- Covers the cable space in the top of a positioner's tilting arm, under the payload plate. It carries no load.
- Datum: centre and top face of the arm's table, 82 x 80 mm.
- The opening is 61 x 25.4 mm, long side on X, with a foam gasket round it.
- Four cast lands with M3 threads, 5 mm across and 1.3 mm high, at X = ±14, Y = ±19.
- Four pads that hold the plate's support rise at X = ±28, Y = ±32, 10 mm across at the root.
- The plate's underside is 11.5 mm above the table. M6 payload screws hang from it at Y = 0, X = 0 and ±25.5; head and washer take 7.6 mm.
- Rain and water jets, IP66.
- 2,000 a year.

The payload's screw heads come down to 11.5 - 7.6 = 3.9 mm above the table. The lid rests on lands 1.3 mm high, so a 2 mm sheet tops out at 3.3 mm and leaves 0.6 mm before the coat. A 3 mm sheet would foul the heads.

It is flat 5052 aluminium, laser cut, tumbled and powder coated; with no load on it, it needs no ribs or bends.

At 74 x 48 mm it overlaps the opening by 6.5 mm at the ends and 11 mm at the sides. The wide sides give the gasket room round the lands, and the edge still clears the pads by 3 mm. Corners are rounded at 4 mm. The four 3.4 mm holes follow the lands, so the lid's own screw heads stand well to the side of the payload's.

CAD program (CadQuery, mm):

```python
"""Arm lid. Z = 0 is its underside, which rests on the lands 1.3 mm above the table; X and Y run from the table's centre."""

import cadquery as cq

ARM_LID = (74, 48, 2)
ARM_LID_SCREWS = [(x * 14, y * 19) for x in (-1, 1) for y in (-1, 1)]

result = (
    cq.Workplane("XY")
    .box(*ARM_LID, centered=(True, True, False))
    .edges("|Z")
    .fillet(4)
    .faces(">Z")
    .workplane(origin=(0, 0, 0))
    .pushPoints(ARM_LID_SCREWS)
    .hole(3.4)
)
```
